A microscope stage's front-back drive needs a straight toothed bar, fixed on the base plate, along which a steel pinion rolls. The pinion has 19 teeth, normal module 0.5, a 20° right-hand helix and a pitch radius of 5.05 mm. Its axis is vertical and its teeth start 0.4 mm above the plate. Measured from the middle one of three 2.4 mm holes in the plate, it runs 43.5 mm to the rear and 11.5 mm to the front. The holes are 35 mm apart, 5 mm behind the pitch line; M2 screws reach 2.7 mm up through them. A moving plate leaves 3.3 mm of height and 8.9 mm behind the pitch line, and the base plate ends 45 mm to the rear. Lost motion must stay under 0.1 mm, and a knob forced at either end puts 160 N on the teeth. We need 1,000 a year, for dry indoor use.

The bar must mesh without play, yet stand 160 N at the ends of travel. I mill it in free-cutting brass C360, which runs well against a steel pinion. It is 90 mm long, 8 mm wide and 3 mm thick, so the M2 threads use all 2.7 mm of screw and nothing sticks out. The pinion overlaps the teeth by 2.6 mm, and 160/(2.6 × 0.5 × 0.48) gives about 260 MPa at the root, below the roughly 310 MPa yield of drawn bar.

The plate's holes let the bar be pushed into mesh. A 0.4 mm saw slit behind the teeth leaves a web of about 1.1 mm, which yields about 0.03 mm for 2 N at its middle. The slit cuts right through over 44 mm, centred on the pinion's path. Over the last 5.5 mm before each stop it grows shallower and runs out, because a forced knob pushes hardest there.

The part in CadQuery (millimetres):

```python
"""Y rack."""

from math import cos, pi, radians, tan
import cadquery as cq

Y_TRAVEL = 55
Y_AT = -45
DISC_D = 20  # the slitting saw, which runs out at the slit's ends
MODULE, TEETH, HELIX, PRESSURE, BACKLASH = 0.5, 19, 20, 20, 0.03
PITCH_R = MODULE * TEETH / cos(radians(HELIX)) / 2
FLANK = tan(radians(PRESSURE)) / cos(radians(HELIX))  # slope of a flank, square to the axis
RACK_PITCH = 2 * pi * PITCH_R / TEETH
KNOB_Y = 66
RACK_L = 90
RACK_T = 3
Y_RACK_W = 8
Y_RACK_Y = 32.5
RACK_SCREWS = (-35, 0, 35)
Y_SCREW_BACK = 5
SLIT_W, SLIT_IN, SLIT_DEPTH, SLIT_SHORT = 0.4, 2.4, RACK_T + 0.2, 15  # SLIT_IN counts from the tips
Y_SLIT = (Y_RACK_Y - KNOB_Y - Y_AT - Y_TRAVEL / 2, Y_TRAVEL - SLIT_SHORT)


def rack(width, slit_at, slit_length):
    """Along x from the middle hole, front at +x; teeth toward +y, pitch line on y = 0, underside on z = 0."""
    half = RACK_PITCH / 4 + BACKLASH / 2
    top, root = 2 * MODULE, -1.25 * MODULE
    lean = RACK_T * tan(radians(HELIX))
    bar = (
        cq.Workplane("XY")
        .moveTo(0, MODULE - width / 2)
        .box(RACK_L, width, RACK_T, centered=(True, True, False))
    )
    profile = cq.Wire.makePolygon(
        [cq.Vector(s * (half + y * FLANK), y, 0) for s, y in ((-1, root), (1, root), (1, top), (-1, top))],
        close=True,
    )
    gap = cq.Solid.extrudeLinear(cq.Face.makeFromWires(profile), cq.Vector(lean, 0, RACK_T))
    gaps = (
        cq.Workplane("XY", origin=(-lean / 2, 0, 0))
        .rarray(RACK_PITCH, 1, int(RACK_L / RACK_PITCH) + 2, 1)
        .eachpoint(lambda loc: gap.moved(loc))
    )
    slit = (
        cq.Workplane("XZ")
        .workplane(offset=SLIT_IN - MODULE)
        .center(slit_at, RACK_T - SLIT_DEPTH + DISC_D / 2)
        .slot2D(slit_length + DISC_D, DISC_D)
        .extrude(SLIT_W / 2, both=True)
    )
    return bar.cut(gaps).cut(slit)


def rack_holes(back):
    return [(s, -back, RACK_T) for s in RACK_SCREWS]


bar = rack(Y_RACK_W, *Y_SLIT).pushPoints(rack_holes(Y_SCREW_BACK)).hole(2)  # M2

result = bar
```
